Two white LEDs inside the nose of a toy quadcopter must shine forward and to both sides through a clear window. The window lies between a lower shell, whose rim ends at z 33.0, and an upper shell, whose edge lies at z 37.4; both have 1.0 mm walls, and the upper one is lowered on last. Seen from above (mm, nose toward -y), the shells' outline is an arc through (±16.9, -59.4) and (0, -61.4), then runs straight to (±27.6, -45.9). The opening ends at y -47.9 on both sides. The lower shell's deck is at z 31.2, and a lamp board 21 wide stands with its front at y -55.3. Two ribs on the deck, at x 8.5 to 9.5 on either side, reach forward to y -58.3 and up to z 34.8. The window meets knocks when the craft flies into things. Yearly need: 300,000.

The window must be clear, survive knocks and follow a curved nose, so it is moulded in polycarbonate. Its outer face continues the shells' outline, set in 0.1 mm at the foot and 0.3 mm at the top, so that it doesn't stand proud.

No screw or glue is needed. The back of the lens runs on 1.2 mm below and above the window as a flange, about 1 mm thick, which stands behind both shells' walls. Once the upper shell is down, the lens can't fall out forward. A knock from ahead pushes it back by only about 0.2 mm, until it meets the deck's two ribs and the ends of the opening. The window itself is about 2 mm thick.

The face stops 0.1 mm under the upper shell, and the ends stay about 0.2 mm short of the opening, so the lens doesn't hold the shells apart. The hollow back leaves the lamp board free.

CAD program (CadQuery, mm):

```python
"""Nose lens."""

from math import radians, tan
import cadquery as cq

WALL = 1.0
DRAFT = 1.0
SEAM = 33.0  # lower body to top shell
RIM = [(0, -61.4), (16.9, -59.4), (27.6, -45.9), (30.2, -6.6), (20.3, 2.1), (19.9, 34.3), (17.5, 55.2), (15.9, 59.6), (12.9, 61.5), (0, 61.9)]
LENS_END = -48.0  # the lens wraps round the nose to here
LENS_TOP = 37.3


def both_sides(half):
    """The whole plan of a half plan, anticlockwise."""
    return [*half, *[(-x, y) for x, y in half[::-1] if x]]


def inset(points, by):
    """An anticlockwise polygon with its edges moved inward."""
    moved = []
    normals = [cq.Vector(a[1] - b[1], b[0] - a[0]).normalized() for a, b in zip(points, [*points[1:], points[0]])]
    for k, (x, y) in enumerate(points):
        m, n = normals[k - 1], normals[k]
        cross = m.x * n.y - m.y * n.x
        moved.append((x + by * (n.y - m.y) / cross, y + by * (m.x - n.x) / cross))
    return moved


def plan(z, by):
    """The front of the top shell's plan, moved inward by so much, with an arc for the nose."""
    (_, nose), (x0, y0), (x1, y1) = inset(both_sides(RIM), by)[:3]
    return (
        cq.Workplane("XY", origin=(0, 0, z))
        .moveTo(-x0, y0)
        .threePointArc((0, nose), (x0, y0))
        .lineTo(x1, y1)
        .lineTo(-x1, y1)
        .close()
    )


def loft(lower, upper):
    """A ruled solid between two plans."""
    return cq.Workplane(obj=cq.Solid.makeLoft([lower.val(), upper.val()], True))


def make_nose_lens():
    foot, head = SEAM - 1.2, LENS_TOP + 1.2  # its flange stands behind both shells
    front, back = -66, LENS_END - 0.1
    widening = 2 * (head - foot) * tan(radians(DRAFT))
    block = (
        cq.Workplane("XY", origin=(0, (front + back) / 2, foot))
        .rect(64 + widening, back - front + widening)
        .workplane(offset=head - foot)
        .rect(64, back - front)
        .loft(ruled=True)
    )
    return (
        loft(plan(SEAM, 0.1), plan(LENS_TOP, 0.3))
        .union(plan(foot, WALL + 0.1).extrude(SEAM - foot))
        .union(plan(LENS_TOP, WALL + 0.35).extrude(head - LENS_TOP))
        .cut(loft(plan(foot, 2 * WALL + 0.15), plan(head, 2 * WALL + 0.4)))
        .intersect(block)
    )


result = make_nose_lens()
```
